For the two shallow drawers of a hospital cart we need a front panel, 6,000 a year. Measure from the drawer's middle, its top line and the front wall of its tub. That wall leans back 0.7 degrees from its rim, 5 mm below the top line; measure at the rim.

The panel stands between two columns 524 mm apart, whose faces are 18 mm in front of the tub. Drawers repeat every 80 mm. A separate pull, 3 mm thick and 35 mm high in the middle, lies on the panel's face and laps over its top edge; it will be shaped to fit. Its four screw bosses, 8.8 mm across, reach back to the tub at (±70, -15) and (±200, -15). Two more 4.2 mm screws come through the tub at (±200, -49) for the panel alone.

Fingers go up behind the pull from below and need at least 20 mm of depth in the middle. The panel is wiped daily with disinfectant, so the outside should have no open joints where dirt collects.

Finger room decides the depth. A scoop 23 mm deep, with a 2.5 mm wall behind it, needs 25.5 mm in front of the tub, 7.5 mm more than the columns give. So the face is bowed, at a radius of 3,400 mm: 28 mm deep in the middle and 18 mm at the ends, where it meets the columns' faces flush.

The scoop's lower edge is an arc, 65 mm down in the middle, which leaves 30 mm open below the pull. Its floor slopes at 25 degrees and its inner corner is rounded, which makes it easier to wipe.

The panel is an ABS moulding, 2.5 mm thick and open at the back, where the tub covers most of it. It is 520 mm wide, with 2 mm free at each column, and 75 mm high; it starts 2.5 mm down to leave room for the pull's lap. Sleeves 11.2 mm wide let the pull's bosses through with room for scatter. Two bosses of its own take the lower screws.

As drawn, the panel misses one need. The two middle sleeves open into the scoop's back wall, where a gap 1.2 mm wide and 5 mm deep round each of the pull's bosses will collect dirt. Before the mould is made, these two sleeves must be carried 22 mm forward, until their ends meet the pull's back flush with the bowed face, with a wall of at least 1.8 mm and their outsides drafted toward the front.

CAD program (build123d, mm):

```python
"""Shallow front. x counts from the drawer's middle and z from its top line; the tub's front wall is at y = -210 at its rim, and the panel faces -y."""

import math
from build123d import *

BAY = 262
BACK_GROOVE = 4
BACK_Y = 200
SCREW_PILOT = 3.3
BOSS = 8.4
RIVET_HOLE = 4.1
SLIDE_T = 13.1
SLIDE_FRONT = -204
PAD_D, PAD_H, BAND_L, BAND_H, BAND_SLOT = 12, 1, 46, 15, 2  # the sprung seats of the inner rails
DRAWER_HOLES = (35, 365)
SHALLOW, MEDIUM, DEEP = 80, 120, 240
PITCHES, FIRST_DRAWER, DRAWER_GAP = (SHALLOW, SHALLOW, MEDIUM, MEDIUM, DEEP), 821, 2.5
DRAWN_OUT = ((0, 0), (130, 200), (200, 340), (0, 0), (0, 0))  # middle rail, drawer
DRAWER_TOPS = [FIRST_DRAWER - sum(PITCHES[:k]) for k in range(len(PITCHES))]
SKIN, FRONT_W, FRONT_BACK, FRONT_Y, FRONT_BOW = 2.5, 520, -210, -238, 3400
SCOOP_Z, SCOOP_EDGE, SCOOP_DEEP, SCOOP_LEAN, SCOOP_R = -65, 310, 23, 25, 10
PULL_T = 3
TUB_W, TUB_L, TUB_RIM, TUB_WALL, TUB_DRAFT = 461, 400, -5, 3, 0.7
TUB_Y, TUB_X, SKIRT_LOW, SLIDE_Z = FRONT_BACK + TUB_L / 2, BAY - SLIDE_T - PAD_H, -62, -28
FRONT_SCREW_X, GRIP_SCREW_X, PULL_SCREW_Z = 200, 70, -15
SLEEVE, FRONT_HOLE = 11.2, 5.6  # wide enough for the mouldings' scatter
FLOOR_RIB, FLOOR_CELLS = 9, 8  # ribs keep a loaded floor clear of the drawer below
STRIP_HELD = 8
CROSS_L = 446
LONG_PITCH = 25
STRIP_H = {SHALLOW: 56, MEDIUM: 96, DEEP: 96}
STATIONS = [(k - 6.5) * LONG_PITCH for k in range(14)]
BAR_Y = BACK_GROOVE / 2 - BACK_Y
NOTCH = (8, 10)


def tan(degrees):
    return math.tan(math.radians(degrees))


def level(at, z0, z1):
    """The plane at z0 that looks toward z1."""
    return Plane((*at, z0), x_dir=(1, 0, 0), z_dir=(0, 0, z1 - z0))


def block(length, width, radius, z0, z1, draft, at=(0, 0)):
    """A block with round corners that narrows from z0 toward z1."""
    with BuildPart() as part:
        with BuildSketch(level(at, z0, z1)):
            RectangleRounded(length, width, radius) if radius else Rectangle(length, width)
        extrude(amount=abs(z1 - z0), taper=draft)
    return part.part


def peg(diameter, z0, z1, draft=0, at=(0, 0)):
    """A round boss that narrows from z0 toward z1."""
    with BuildPart() as part:
        with BuildSketch(level(at, z0, z1)):
            Circle(diameter / 2)
        extrude(amount=abs(z1 - z0), taper=draft)
    return part.part


def rod(diameter, start, way, length):
    return Solid.make_cylinder(diameter / 2, length, Plane(start, z_dir=way))


def lean(z):
    """How far a tub's wall stands in at the height z."""
    return (TUB_RIM - z) * tan(TUB_DRAFT)


def tub_floor(pitch):
    return 4 - pitch + FLOOR_RIB + TUB_WALL


def front_screws(pitch):
    return [(side * x, z) for x, z in ((GRIP_SCREW_X, PULL_SCREW_Z), (FRONT_SCREW_X, PULL_SCREW_Z), (FRONT_SCREW_X, 31 - pitch)) for side in (-1, 1)]


TUB_RIVETS = [((side * (TUB_X + PAD_H), SLIDE_FRONT + y, SLIDE_Z), (-side, 0, 0)) for side in (-1, 1) for y in DRAWER_HOLES]


def band_slots(rivets):
    """Each rivet's pad stands on a band between two slots, which gives sideways and takes up the moulding's scatter"""
    with BuildPart() as slots:
        with BuildSketch(*[Plane(mouth, x_dir=(way[1], way[0], 0), z_dir=way) for mouth, way in rivets]), GridLocations(0, BAND_H + BAND_SLOT, 1, 2):
            SlotOverall(BAND_L, BAND_SLOT)
        extrude(amount=PAD_H + SKIN + 1)
    return slots.solids()


def rail_seats(body, rivets, drilled):
    with BuildPart() as seated:
        add([body, *[rod(PAD_D, mouth, way, PAD_H + 1) for mouth, way in rivets]])
        add(band_slots(rivets), mode=Mode.SUBTRACT)
        if drilled:
            add([rod(RIVET_HOLE, mouth, way, PAD_H + SKIN + 1) for mouth, way in rivets], mode=Mode.SUBTRACT)
    return seated.part


def lock_notch():
    """In the right skirt; the lock bar's catch rises into it"""
    return block(10, NOTCH[0], 0, SKIRT_LOW, SKIRT_LOW + NOTCH[1], 0, (TUB_X + 1, BAR_Y))


def tub_front_holes(pitch):
    return [rod(FRONT_HOLE, (x, FRONT_BACK + lean(z) + TUB_WALL + 1, z), (0, -1, 0), 30) for x, z in front_screws(pitch)]


def floor_cells(pitch):
    """The room between the ribs under a tub's floor."""
    under, at = tub_floor(pitch) - TUB_WALL, (0, TUB_Y)
    low = under - FLOOR_RIB
    inset = lean(low) + TUB_WALL
    with BuildPart() as cells:
        add(block(TUB_W - 2 * inset, TUB_L - 2 * inset, 9 - inset, low, under, 1, at))
        shares = [k / FLOOR_CELLS - 0.5 for k in range(1, FLOOR_CELLS)]
        add([block(2, TUB_L, 0, under, low, 1, (share * TUB_W, TUB_Y)) for share in shares], mode=Mode.SUBTRACT)
        add([block(TUB_W, 2, 0, under, low, 1, (0, TUB_Y + share * TUB_L)) for share in shares], mode=Mode.SUBTRACT)
        add(peg(6, under, low, 1, at), mode=Mode.SUBTRACT)
    return cells.solids()


def make_tub(pitch, drilled=True):
    floor, at = tub_floor(pitch), (0, TUB_Y)
    inner, outer = TUB_W / 2 - lean(SKIRT_LOW), TUB_X - SKIN + (SLIDE_Z - SKIRT_LOW) * tan(TUB_DRAFT)
    cell = (TUB_L - 2 * lean(SKIRT_LOW) - 2) / 3
    with BuildPart() as room:
        add(block(TUB_W - 2 * TUB_WALL, TUB_L - 2 * TUB_WALL, 6, TUB_RIM, floor, TUB_DRAFT, at))
        fillet(room.faces().sort_by(Axis.Z)[0].edges(), 1.5)
        rib = block(15, 2.8, 0, floor, floor + STRIP_H[pitch] - 3, 0.55)
        with Locations(*[(side * (CROSS_L / 2 - STRIP_HELD + 7.5), TUB_Y + y + dy) for side in (-1, 1) for y in STATIONS for dy in (-2.6, 2.6)]):
            add(rib, mode=Mode.SUBTRACT)  # pairs of ribs hold the cross dividers
    with BuildPart() as tub:
        add(block(TUB_W, TUB_L, 9, TUB_RIM, floor - TUB_WALL - FLOOR_RIB, TUB_DRAFT, at))
        fillet(tub.faces().sort_by(Axis.Z)[0].edges(), 1.5)
        with BuildSketch(Plane.YZ), Locations((TUB_Y, TUB_RIM)):  # the wide rim, whose skirts carry the slides
            Trapezoid(TUB_L, TUB_RIM - SKIRT_LOW, 90 - TUB_DRAFT, rotation=180, align=(Align.CENTER, Align.MIN))
        extrude(amount=TUB_X, both=True)
        add([block(outer - inner, cell - 2, 0, SKIRT_LOW, TUB_RIM - TUB_WALL, TUB_DRAFT, (side * (inner + outer) / 2, TUB_Y + k * cell))
             for side in (-1, 1) for k in (-1, 0, 1)], mode=Mode.SUBTRACT)
        add([room.part, lock_notch(), *floor_cells(pitch), *tub_front_holes(pitch)], mode=Mode.SUBTRACT)
    return rail_seats(tub.part, TUB_RIVETS, drilled)


def bow(inset):
    """All that lies behind the bowed face of a drawer front."""
    with BuildPart() as room:
        with BuildSketch(Plane.XY.offset(20)):
            with Locations((0, FRONT_Y + FRONT_BOW)):
                Circle(FRONT_BOW - inset)
            with Locations((0, FRONT_BACK)):
                Rectangle(FRONT_W + 20, 100, mode=Mode.INTERSECT)
        extrude(amount=-300)
    return room.part


def scoop(grow):
    """The hollow for the fingers, which reaches up behind the pull."""
    with BuildPart() as hollow:
        with BuildSketch(Plane((0, FRONT_Y - PULL_T, SCOOP_Z + SCOOP_EDGE), z_dir=(0, 1, 0))):
            Circle(SCOOP_EDGE + PULL_T * tan(SCOOP_LEAN) + grow / math.cos(math.radians(SCOOP_LEAN)))
        extrude(amount=PULL_T + SCOOP_DEEP + grow, taper=SCOOP_LEAN)
        fillet(hollow.faces().sort_by(Axis.Y)[-1].edges(), SCOOP_R + grow)
    return hollow.part


def front_form(pitch, inset, scooped=True):
    height = pitch - DRAWER_GAP - SKIN
    with BuildPart() as form:
        with BuildSketch(Plane.XZ.offset(-FRONT_BACK)), Locations((0, -SKIN - height / 2)):
            RectangleRounded(FRONT_W - 2 * inset, height - 2 * inset, 4 - inset)
        extrude(amount=40, taper=1)
        add(bow(inset), mode=Mode.INTERSECT)
        if scooped:
            add(scoop(inset), mode=Mode.SUBTRACT)
    return form.part


def front_boss(diameter, x, z, draft, inset):
    """A boss from the inside of the bowed face back to the tub's leaning wall."""
    with BuildPart() as boss:
        add(Plane.XZ * peg(diameter, -FRONT_Y, -FRONT_BACK - 4, draft, (x, z)))
        add(bow(inset), mode=Mode.INTERSECT)
        split(bisect_by=Plane((0, FRONT_BACK, TUB_RIM), z_dir=(0, -1, -tan(TUB_DRAFT))))
    return boss.part


def front_pilot(x, z, inset):
    """A boss's core hole, down to the inside of the bowed face."""
    return (Plane.XZ * peg(SCREW_PILOT + 0.2, -FRONT_BACK - 4, -FRONT_Y, 0.55, (x, z))) & bow(inset)


def make_front(pitch):
    with BuildPart() as front:
        add(front_form(pitch, 0))
        add(front_form(pitch, SKIN), mode=Mode.SUBTRACT)
        for x, z in front_screws(pitch):
            if z == PULL_SCREW_Z:  # a sleeve for the pull's boss
                add(front_boss(SLEEVE + 3.6, x, z, 0.6, 1) - scoop(1))
                add(Plane.XZ * peg(SLEEVE, -FRONT_Y, -FRONT_BACK - 4, 0.6, (x, z)), mode=Mode.SUBTRACT)
            else:
                add(front_boss(BOSS + 0.4, x, z, 0.6, 1))
                add(front_pilot(x, z, SKIN), mode=Mode.SUBTRACT)
    return front.part


drawer_places = [Pos(0, -out, z) for z, (_, out) in zip(DRAWER_TOPS, DRAWN_OUT)]
drawers = list(zip(PITCHES, drawer_places))
tubs, fronts = ({pitch: make(pitch) for pitch in set(PITCHES)} for make in (make_tub, make_front))

result = [fronts[pitch] for pitch, at in drawers[:2]][0]
```
